Between the front plate of a control box and the frame that its door shuts on, something must hold the right distance for a foam seal. The foam is 5 mm thick, sits on that frame and should be squeezed by about a third when the door's back is level with the plate's back. The plate's opening is 540 × 209 mm with 3 mm corners.

From the opening's edges there is room behind the plate for 26 mm on the hinge side, 16 mm on the latch side, 8 mm below and 16 mm above. On the hinge side six clinched nuts, 6.3 mm across and 1.5 mm high, stand out of the plate: four lie 9.2 mm from the opening and two lie 12.2 mm from it. Splashes must not pass between the layers. One for each box, 60 a year.

The seal sets the thickness. Foam of 5 mm squeezed to 3.42 mm loses 32 per cent, so I cut the spacer from S235 sheet of 3.42 mm. It needs no machining to reach the distance.

It is one closed frame, laser-cut, with the same opening as the front plate. The door can enter both without touching. A closed frame also has no joints where water could pass, and it is seam-welded to its neighbours.

On the hinge side it is 19.5 mm wide, because it must surround the nuts; six 8 mm holes clear them, and at 3.42 mm it is thicker than they are high. On the latch side 11.5 mm is enough, and above and below 6.5 mm. All four sides stay inside the room behind the plate.

CAD program (CadQuery, mm):

```python
"""Door spacer. Sets the stop back by the squeezed seal, and has room for the hinges' nuts.

x runs from the hinge side to the latch side, and y upward. The opening's lower corner on the hinge side is at (-306.5, 72.5); z = 0 is the plate's back.
"""

import cadquery as cq

STAY_T = 3.42
DOOR_Y, DOOR_Z, DOOR_GAP = (-305, 232), (74, 280), 1.5
HINGE_Z = (115, 239)
DOOR_STOP_OUT = (21, 13, 8)
HINGE_SCREWS = [(9.9, -17), (12.9, 0), (9.9, 17)]


def span(a0, a1, b0, b1, r):
    """A rectangle between two pairs of coordinates."""
    return (
        cq.Sketch()
        .push([((a0 + a1) / 2, (b0 + b1) / 2)])
        .rect(a1 - a0, b1 - b0)
        .reset()
        .vertices()
        .fillet(r)
    )


HINGE_Y = DOOR_Y[0] - DOOR_GAP / 2
FRONT_HINGE_HOLES = [(HINGE_Y - a, z + b) for z in HINGE_Z for a, b in HINGE_SCREWS]


def round_door(margin, r):
    return span(DOOR_Y[0] - margin, DOOR_Y[1] + margin, DOOR_Z[0] - margin, DOOR_Z[1] + margin, r)


def door_frame(opening):
    hinge_side, latch_side, edge = DOOR_STOP_OUT
    outline = span(DOOR_Y[0] - hinge_side, DOOR_Y[1] + latch_side, DOOR_Z[0] - edge, DOOR_Z[1] + edge, 2)
    door = cq.Workplane("XY").placeSketch(round_door(opening, 3)).extrude(STAY_T)
    return cq.Workplane("XY").placeSketch(outline).extrude(STAY_T).cut(door)


holes = cq.Workplane("XY").pushPoints(FRONT_HINGE_HOLES).circle(8 / 2).extrude(STAY_T)
spacer = door_frame(DOOR_GAP).cut(holes)

result = spacer
```
